A drone's battery packs slide through two mouths in a thin plastic wall. Each mouth needs a lining that guides the pack, gives its latch something to catch on and admits it one way up only. Datum: the mouth's centre, level with the outer face at the mouth's upper edge; depth runs inward; mm.
- Mouth: 50.2 x 26.2, corner radius 4.3. The wall is 1.2 thick and leans 0.5 degrees: its inner face lies 1.2 deep at the mouth's upper edge and 1.5 at the lower.
- Pack: 47 x 23.4, corner radius 3, centred. Its underside has two lengthwise grooves, 3 wide and 1.8 deep, at 13 either side of the middle; its top has none. The grooves are open at the end that goes in first, and stop 0.1 deep when the pack is home. The edges of that end are rounded to about 3.
- Latch: a tongue 18 wide under the pack. With the pack home its end stands 3.4 deep and reaches 1.4 below the pack's underside.
- The pack weighs 0.23 kg and is changed several times a day, often in dusty places.
- 2,000 linings a year.

Repeated sliding in dust wears bare plastic, so the lining is moulded in plating-grade ABS and nickel plated.

It goes in from inside. The front part is 49.9 x 25.9 mm, 0.15 mm a side smaller than the mouth, and a flange 1 mm larger than the mouth all round bears on the wall's inner face, where it is bonded. A pull on the latch therefore presses the flange against the wall. As the wall leans, the flange touches it along the lower edge only, and the adhesive must fill a gap that grows to 0.26 mm at the top.

The back lies 3 mm deep, 0.4 mm in front of the latch's end, and the tongue overlaps it by 1.2 mm. The opening is 47.6 x 23.8 mm, with a 0.5 mm chamfer to lead the pack in.

Two keys, 2.2 mm wide, stand 13 mm either side of the middle and rise 1.4 mm past the pack's underside, into its grooves. An inverted pack meets them with its flat top. They start 1 mm behind the face, clear of the grooves' ends, which lie 0.1 mm behind it when the pack is home. The pack's rounded end can still lie about 1.5 mm low or to one side when it reaches them: 0.8 mm from the rounding, 0.5 mm from the chamfer and 0.2 to 0.3 mm of clearance. The keys take up only 0.4 mm in height and, with their chamfered sides, 0.9 mm sideways. So the lining as drawn does not guide the pack onto its keys, and the hand has to line it up there. The front must be carried 2 mm further out, with its chamfer, while keys and back stay where they are. The pack's end is then 2.5 mm past the chamfer when it reaches the keys, and lies within 0.4 mm of its place.

The part in build123d (millimetres):

```python
"""Bay edging."""

import functools
import math
from build123d import *

CAGE_Z0 = 34
DRAFT = 0.5  # on tall walls
GAP = 0.3  # between moulded pieces
BOX_Z0 = 1
BOX_SIDE = 1.2
BAY_Z = 16.9
BAY_W, BAY_H, BAY_R = 50.2, 26.2, 4.3
EDGING_DEPTH, EDGING_FLANGE, EDGING_LEAD = 3, 1, 0.5
PACK_W = 47
PACK_H = 23.4
PACK_R = 3
KEY_X = 13
KEY_W = 2.2
KEY_H = 1.4
PLAY = 0.15  # on each side of a board, plug or lip in its moulded seat


def lean(height, degrees=DRAFT):
    return abs(height) * math.tan(math.radians(degrees))


def rect(x0, x1, y0, y1, radius=0):
    with BuildSketch() as plan:
        with Locations(((x0 + x1) / 2, (y0 + y1) / 2)):
            RectangleRounded(abs(x1 - x0), abs(y1 - y0), radius) if radius else Rectangle(abs(x1 - x0), abs(y1 - y0))
    return plan.sketch


def bay_mouth(x, grow=0.0):
    return rect(x - BAY_W / 2 - grow, x + BAY_W / 2 + grow, BAY_Z - BAY_H / 2 - grow, BAY_Z + BAY_H / 2 + grow, BAY_R + grow)


def edging_plan(grow):
    return Pos(0, -BAY_Z) * bay_mouth(0, grow)


@functools.cache
def make_bay_edging():
    """Lies face up, its face at z = 0. It lines the bay's mouth, and the pack's latch catches behind it."""
    behind = BOX_SIDE + lean(CAGE_Z0 - BOX_Z0)
    with BuildPart() as edging:
        extrude(edging_plan(-PLAY), -behind)
        extrude(Pos(0, 0, -behind) * edging_plan(EDGING_FLANGE), behind - EDGING_DEPTH)
        with BuildSketch():
            RectangleRounded(PACK_W + 2 * GAP, PACK_H + 0.4, PACK_R)
        extrude(amount=-EDGING_DEPTH, mode=Mode.SUBTRACT)
        chamfer(edging.faces().sort_by(Axis.Z)[-1].inner_wires()[0].edges(), EDGING_LEAD)
        with BuildSketch(Plane.XY.offset(-EDGING_DEPTH)):  # the keys stand back from the face
            add([rect(x - KEY_W / 2, x + KEY_W / 2, -PACK_H / 2 - 0.7, KEY_H - PACK_H / 2) for x in (KEY_X, -KEY_X)])
        extrude(amount=EDGING_DEPTH - 1)
        chamfer(edging.edges().filter_by_position(Axis.Z, -1.01, -0.99).filter_by_position(Axis.Y, -PACK_H / 2, 0).filter_by(Axis.Y), EDGING_LEAD)
    return edging.part


result = make_bay_edging()
```
